- Job: hold the inner end of a spraying drone's arm tube between two flat centre plates. Two of these hold each arm, 36 mm apart.
- Datum: the tube's axis at mid-clamp; x along the tube, y across, z up.
- Tube: 31.9 mm outside, slid in by hand along x, then held without play.
- At the outer position the tube has a 4.1 mm hole in its side, at x = 0 facing −y, for setting its depth and roll.
- Plates: faces at z = ±18.5, each 2.5 mm thick, with 3.4 mm holes at x = 0, y = ±20.5.
- Load: a rotor lifts 117 N at 569 mm from the inner clamp, so up to 1.85 kN up or down on one clamp.
- Wet with spray and rinsed.
- 2,400 a year.

The tube has to slide in and then sit tight, so the clamp is a block with a 32 mm bore and a 2.5 mm slit through one side. On that side a long M3 screw passes the upper jaw and threads into the lower one. It closes the bore and holds the upper plate at once. The other side stays whole and has a blind M3 thread from each face.

At 50 mm wide, about 3 mm of metal remains on either side of the screws. At 10 mm thick the bore carries 1,850 / (32 x 10) = 6 MPa, which is light for 6061-T6.

An M4 thread through the solid side lets a screw enter the tube's hole. Every clamp has it, so inner and outer ones are the same piece. A 0.5 mm chamfer at one mouth leads the tube in. Bore and slit are milled in a sawn block, the screw holes are drilled in a jig, and the piece is anodised.

The part in CadQuery (millimetres):

```python
"""Root clamp."""

import cadquery as cq

TUBE_D = 32
LEAD = 0.5  # lead-in chamfers
PITCH = {3: 0.5, 4: 0.7, 5: 0.8}
CLEAR = {3: 3.4, 4: 4.5, 5: 5.5}
CLAMP_W, CLAMP_H, CLAMP_T, CLAMP_SLIT = 50, 37, 10, 2.5
CLAMP_SCREW_Y = 20.5
PY = (0, 1, 0)
PZ = (0, 0, 1)
NZ = (0, 0, -1)


JAW_H = (CLAMP_H - CLAMP_SLIT) / 2
# at, way, d, depth, kind: plain, tapped (through) or blind (tapped)
CLAMP_HOLES = [
    ((0, -CLAMP_SCREW_Y, CLAMP_H / 2), NZ, 3, 9, "blind"),
    ((0, -CLAMP_SCREW_Y, -CLAMP_H / 2), PZ, 3, 9, "blind"),
    ((0, CLAMP_SCREW_Y, CLAMP_H / 2), NZ, CLEAR[3], JAW_H, "plain"),
    ((0, CLAMP_SCREW_Y, -CLAMP_H / 2), PZ, 3, JAW_H, "tapped"),
    ((0, -CLAMP_W / 2, 0), PY, 4, (CLAMP_W - TUBE_D) / 2 + 0.5, "tapped"),
]


def drill(body, holes):
    """Cuts holes into a body; under a blind thread the tap drill runs on three pitches."""
    for at, way, d, depth, kind in holes:
        plane = cq.Plane(origin=at, normal=way)
        body = body.cut(cq.Workplane(plane).circle(d / 2).extrude(depth))
        if kind == "blind":
            body = body.cut(cq.Workplane(plane).circle((d - PITCH[d]) / 2).extrude(depth + 3 * PITCH[d]))
    return body


clamp = (
    cq.Workplane("YZ")
    .rect(CLAMP_W, CLAMP_H)
    .circle(TUBE_D / 2)
    .extrude(CLAMP_T / 2, both=True)
    .faces(">X")
    .edges("%CIRCLE")
    .chamfer(LEAD)
    .cut(cq.Workplane("XY").box(CLAMP_T, CLAMP_W, CLAMP_SLIT, centered=(True, False, True)))
)

result = drill(clamp, CLAMP_HOLES)
```
